A delivery robot's battery and rear suspension pivots hang on two low crossbeams under its frame. This part is the upright between a frame member and a beam, two to each beam. Heights are from the ground.

- Above: a welded steel member 30 mm wide, underside at 320.5 mm.
- Below: a beam 30 mm wide, top at 158 mm.
- The battery slides in sideways, 3 mm behind the rear faces of the front posts.
- On the rear beam, a threaded bush of 13.8 mm diameter and 30 mm length passes fore and aft through the upright at 179 mm. The front beam has none, but one part should serve all four places.
- Load: 1 kN fore and aft at 161 mm, when a rear wheel meets a lip. The wheel runs 106 mm to one side, so the upright is also twisted with 106 N m.
- The frame is coated after joining, and lives outdoors in rain and road salt.
- Quantity: 400 a year.

The load bends the post about its upper joint: 1 kN x 160 mm is 160 N m. Square tube of 30 x 30 x 2 mm, with its rounded corners, has a section modulus of 1,810 mm³, so the stress is 88 MPa. The twist adds 34 MPa of shear, and S235 bears both. It also matches the width of both neighbours, so its faces lie flush with theirs.

The post is sawn square to 162.5 mm. A 14 mm hole goes through the front and rear walls, 21 mm above the lower end, and leaves the bush 0.2 mm of play. The bending moment is small at that height, but the twist is not: the hole takes half the width of the two walls it pierces, so their shear doubles to 68 MPa. S235 yields at 136 MPa in shear, so it bears that too. At the front beam the hole stays empty and vents the closed tube during welding and coating. Left open after that, it lets in rain and road salt, which stand up to 14 mm deep below it and rust the post from inside, as the post has no drain. Both openings of each front post are therefore closed after coating, with plastic plugs for a 14 mm hole in a 2 mm wall. Their heads stand out 2 mm at most, so the battery still slides past with 1 mm to spare. The plugs are bought and fitted later, so the program draws the post without them.

CAD program (FreeCAD, mm):

```python
"""Cradle post. It is drawn lying down: x runs up the post from its lower end, which stands 158 mm above the ground, and y runs rearward."""

import FreeCAD as App
import Part
from FreeCAD import Vector

TUBE, TUBE_WALL, NUT_HEAD = 30, 2, 1.5  # the last: M6 rivet nut
WELD_BUSH_D = 14
DECK_Z = 355
DECK_T = 3
RAIL_Z = DECK_Z - DECK_T - NUT_HEAD - TUBE / 2
CRADLE_Z = 143
PIVOT_BOLTS = ((-36, CRADLE_Z), (36, CRADLE_Z), (0, 179))


def rounded_bar(length, width, radius):
    """Square bar along x from 0, with its long edges rounded."""
    bar = Part.makeBox(length, width, width, Vector(0, -width / 2, -width / 2))
    long_edges = [e for e in bar.Edges if abs(e.CenterOfMass.x - length / 2) < 1e-6]
    return bar.makeFillet(radius, long_edges)


def tube(length):
    """Square tube along x from 0."""
    outer = rounded_bar(length, TUBE, 2 * TUBE_WALL)
    inner = rounded_bar(length, TUBE - 2 * TUBE_WALL, TUBE_WALL)
    return outer.cut(inner)


POST_L = RAIL_Z - CRADLE_Z - TUBE

# hole through both y walls, for a weld bush
flank = PIVOT_BOLTS[2][1] - CRADLE_Z - TUBE / 2
hole = Part.makeCylinder(WELD_BUSH_D / 2, 2 * TUBE, Vector(flank, -TUBE, 0), Vector(0, 1, 0))

result = tube(POST_L).cut(hole)
Part.show(result)
```
